Design the foot that carries one end of a sealed, oil-filled steel case on its frame. Each case weighs about 13 kg, bears another 2 kg of cover and busbars, and has two feet, one in the middle of each end.

- The case end is a flat wall 120 mm wide, of 1.52 mm steel.
- The frame's flat top is level with the underside of the foot. An M8 bolt comes down 19 mm out from the case wall, on the centreline, with a 21 mm washer and, under that, a 15 mm serrated one that bites the foot for the earth bond.
- The frame has an upright leg 37 mm out from the wall, with a 5 mm root radius at its base.
- Load: 220 N a foot, three times the resting load.
- The thin wall must not be dented or torn, and the joint must stay oil-tight.
- Welded cases vary a little in length.
- 1,200 a year.

A plain tab would put all its bending into one line of a 1.52 mm wall. This foot is a channel: a flat sole with a cheek folded up on each side, in 2.66 mm steel, laser cut, folded and welded on by its end. The cheeks rise about 30 mm, so the 220 N at 19 mm becomes a push of only 220 x 19 / 29 = 144 N at their tops and an equal pull at the sole.

The sole is 92 mm between the cheek roots, which spreads the weld over most of the wall and leaves plenty of room for a socket on the bolt. It is 32 mm long and stops where the frame's root begins. The hole is 10 mm for M8, giving 1 mm each way for a case that has pulled in welding. The cheeks lean out 10°, and their free top corners are cut off by 12 mm.

CAD program (FreeCAD, mm):

```python
"""Foot."""

from math import cos, radians, sin, tan

import FreeCAD as App
import Part
from FreeCAD import Vector

ANGLE_T = 4
ROOT_R = 5  # the frame's rolled root, where the sole stops
FRAME_L = 334
BOLT_Y = 145
CASE_L = 252
BEND_R = 2.5  # all steel sheet
LUG_T, CHEEK_H, CHEEK_CUT = 2.66, 29, 12
FOOT_W, FOOT_ANGLE = 92, 80
FOOT_HOLE = 10
FOOT_L = (FRAME_L - CASE_L) / 2 - ANGLE_T - ROOT_R


def make_lug(width, length, angle):
    """A channel whose end y = 0 is welded to the case; width is taken between the cheeks' roots."""
    a = radians(angle)
    x, z = width / 2, LUG_T / 2
    out, up = x + CHEEK_H * cos(a), z + CHEEK_H * sin(a)
    mitre = LUG_T / 2 * tan(a / 2)
    dx, dz = LUG_T / 2 * sin(a), LUG_T / 2 * cos(a)

    # section with sharp bends, the right half and its mirror image
    right = [
        Vector(x + mitre, 0, 0),
        Vector(out + dx, 0, up - dz),
        Vector(out - dx, 0, up + dz),
        Vector(x - mitre, 0, LUG_T),
    ]
    left = [Vector(-p.x, 0, p.z) for p in reversed(right)]
    section = Part.Face(Part.makePolygon(right + left + right[:1]))
    lug = section.extrude(Vector(0, -length, 0))

    # outside of the bends, then inside
    for height, radius in ((0, BEND_R + LUG_T), (LUG_T, BEND_R)):
        bends = [
            e for e in lug.Edges
            if abs(e.CenterOfMass.z - height) < 1e-3
            and abs(e.CenterOfMass.x) > 1
            and abs(e.Length - length) < 1e-3
        ]
        lug = lug.makeFillet(radius, bends)

    # free top corners of the cheeks
    corners = [
        e for e in lug.Edges
        if abs(e.CenterOfMass.y + length) < 1e-3 and abs(e.CenterOfMass.z - up) < 1e-3
    ]
    return lug.makeChamfer(CHEEK_CUT, corners)


foot = make_lug(FOOT_W, FOOT_L, FOOT_ANGLE)
hole = Part.makeCylinder(FOOT_HOLE / 2, LUG_T + 2, Vector(0, CASE_L / 2 - BOLT_Y, -1))

result = foot.cut(hole)
Part.show(result)
```
